A lead screw in a gripper is held in its bearing by a collar below and by this part above. It clamps the bearing's inner ring, which is 12.9 mm outside; the outer ring begins at 13.4 mm and must not be touched. The screw has an M10 × 0.75 thread that starts at the ring's top face and is 2.7 mm long. Counted from that face, a travelling nut comes down to 3.2 mm. A retainer with a 16.8 mm bore is fitted round this part afterwards. An axial push of 490 N can arrive when the fingers run against their open stop. Thread locker is allowed, and 300 are needed each year.

Any standard M10 nut is too high for a 3.2 mm gap, so this one is made to fit. At 2.7 mm it covers the whole thread, 3.6 turns, of which about two engage fully, and stays 0.5 mm under the travelling nut.

Hexagon bar of 12.7 mm across flats gives the spanner faces for nothing, so the part is only faced, countersunk, tapped and parted on a lathe. Its corners are 14.7 mm apart and would rub on the outer ring. A round face 12.6 mm across therefore stands 0.3 mm below the hexagon and touches the inner ring alone. Those corners also turn freely inside the 16.8 mm retainer. I use stainless 303, which cuts clean fine threads. Thread locker secures it, as there is no height for a second nut.

At the round face the bore is countersunk to 10.5 mm at 90°. The bearing's ring is 7 mm wide but may be 0.12 mm narrower, and a plain bore would then jam where the screw's thread ends, before the nut clamps. The countersink clears the screw's plain 10 mm there for 0.25 mm. It takes 0.66 mm of the thread's height, and the bevel on the screw's end takes 0.5 mm. The 1.5 mm left is about two full turns, ample for 490 N.

The model, in CadQuery:

```python
"""Lock nut."""

import math

import cadquery as cq

SCREW_BEARING = (10, 19, 7, 12.9, 13.4)  # 3800, two rows in angular contact: its 1.4 kN static rating bears the screw's 490 N either way
RING_SHOULDER_D, RING_SHOULDER_H = 12.6, 0.3
LOCK_H = 2.7
LOCK_AF = 12.7
LOCK_SINK_D = 10.5  # at 90 degrees: the nut passes the end of the screw's thread, and so clamps even the narrowest ring

nut = (
    cq.Workplane("XY")
    .workplane(offset=RING_SHOULDER_H)
    .polygon(6, LOCK_AF / math.cos(math.radians(30)))
    .extrude(LOCK_H - RING_SHOULDER_H)
    .union(cq.Workplane("XY").circle(RING_SHOULDER_D / 2).extrude(LOCK_H))
    .faces("<Z")
    .workplane(origin=(0, 0, 0))
    .cskHole(SCREW_BEARING[0], LOCK_SINK_D, 90)
)

result = nut
```
